Four of these hold a panelboard's inner cover at its height above two steel rails, and earth it. The datum is a tapped 10-32 hole in the rail's top face. The rail is flat from x = -19 to x = 8, then rounds over with a 3 mm radius to its outer edge at x = 11, where its side drops straight down. The cover's inner face lies at z = 80.5 mm, and its 10-32 fixing screw comes down at x = -20, y = 0.

Up there the neighbouring sheet leaves a notch from x = -30 to -7.5 and y = ±11.5. With the cabinet hung on its wall, the cover and the front screwed to it may load each bracket with 35 N along y, at the cover's level. It works in dry indoor air, and 16,000 are wanted a year.

Only one screw fixes the bracket to its rail, and the load acts 20 mm to one side of that screw, so it tries to turn the bracket. I therefore fold a toe, 9 mm deep, down over the rail's outer edge. It stands 0.2 mm off that edge and stops the turning without a second screw.

The rest is a strip 20 mm wide and 2 mm thick: a foot on the rail, a web up to the cover, and a tab turned inward under the cover's screw. At the web's foot, 35 N x 80 mm over 2 x 20² / 6 mm³ gives 21 MPa. The foot is worse off: between web and screw the same 2800 N mm twists the strip, and 3 x 2800 / (20 x 2²) gives 105 MPa of shear, which needs a yield point of 182 MPa. The softest galvanised sheet doesn't promise that, so the strip must be S250GD, which yields at 250 MPa and leaves a margin of 1.37.

At 16,000 a year a progressive die pays, and makes the holes and bends in one pass. The tab's hole is extruded downward and tapped, giving 3.3 mm of thread. Galvanised sheet stays bare at both joints, and so carries the earth connection.

The part in build123d (millimetres):

```python
"""Dead front bracket. Its toe hooks over the rail's edge, and keeps it from turning about its one screw."""

from itertools import pairwise
from math import atan2, cos, degrees, dist, radians, sin, tan
from build123d import *

UP = (Align.CENTER, Align.CENTER, Align.MIN)
DOWN = (Align.CENTER, Align.CENTER, Align.MAX)
NO_10 = (4.83, 0.794)
NO_10_CLEAR = 5.4
COLLAR_H = 1.3  # extruded holes in sheet
RAIL_WEB = 116
RAIL_SCREW_X = 105
RAIL_Z = 35
FACE_Z = 117
FACE_T = 1.5
FIXING_AT = (85, 218)
BRACKET_W, BRACKET_T, BRACKET_R = 20, 2, 3
TOE_H, TOE_PLAY = 9, 0.2
BRACKET_X = (77, 93.5, RAIL_WEB + TOE_PLAY)  # tab, web and toe


def way(angle):
    return Vector(cos(radians(angle)), sin(radians(angle)))


def strip_section(plane, start, heading, steps, t):
    """Section of a bent strip, whose metal lies left of the path. Steps: (flat, bend to the left, inner radius)."""
    here = Vector(start)
    with BuildSketch(plane) as section:
        with BuildLine():
            Line(here, here + way(heading + 90) * t)
            for flat, bend, radius in steps:
                left, ahead = way(heading + 90), here + way(heading) * flat
                Line(here, ahead)
                Line(here + left * t, ahead + left * t)
                here = ahead
                if bend:
                    reach = radius + t if bend > 0 else -radius
                    centre = here + left * reach
                    for r in (reach, reach - t):
                        ThreePointArc(*[centre - way(heading + 90 + bend * k) * r for k in (0, 0.5, 1)])
                    heading += bend
                    here = centre - way(heading + 90) * reach
            Line(here, here + way(heading + 90) * t)
        make_face()
    return section.sketch


def folded(plane, corners, t):
    """Section of a sheet folded at these corners, to an inner radius of one thickness; its metal lies to their left."""
    legs = list(pairwise(corners))
    headings = [degrees(atan2(b[1] - a[1], b[0] - a[0])) for a, b in legs]
    bends = [(b - a + 180) % 360 - 180 for a, b in pairwise(headings)] + [0]
    setbacks = [0] + [(2 * t if bend > 0 else t) * tan(radians(abs(bend) / 2)) for bend in bends]
    steps = [(dist(*leg) - setbacks[k] - setbacks[k + 1], bends[k], t) for k, leg in enumerate(legs)]
    return strip_section(plane, corners[0], headings[0], steps, t)


def holes(places, d, deep):
    """Plain holes, down from these places."""
    with Locations(*places):
        Cylinder(d / 2, deep, align=DOWN, mode=Mode.SUBTRACT)


def collars(places, toward, t):
    """Extruded holes, tapped 10-32, which stand on the sheet at these places."""
    with Locations(*[Plane(place, z_dir=toward) for place in places]):
        Cylinder((NO_10[0] + t) / 2, COLLAR_H, align=UP)
        Cylinder(NO_10[0] / 2, 2 * (t + COLLAR_H), mode=Mode.SUBTRACT)


tab, web, toe = (x - RAIL_SCREW_X for x in BRACKET_X)
top = FACE_Z - FACE_T - RAIL_Z
path = [(tab, top - BRACKET_T), (web, top - BRACKET_T), (web, 0), (toe, 0), (toe, -TOE_H)]
with BuildPart() as bracket:
    extrude(folded(Plane.XZ, path, BRACKET_T), BRACKET_W / 2, both=True)
    edges = bracket.edges()
    fillet(edges.filter_by(Axis.Z).group_by(Axis.X)[0] + edges.filter_by(Axis.X).group_by(Axis.Z)[0], BRACKET_R)
    holes([(0, 0, BRACKET_T)], NO_10_CLEAR, BRACKET_T)
    collars([(FIXING_AT[0] - RAIL_SCREW_X, 0, top - BRACKET_T)], (0, 0, -1), BRACKET_T)

result = bracket.part
```
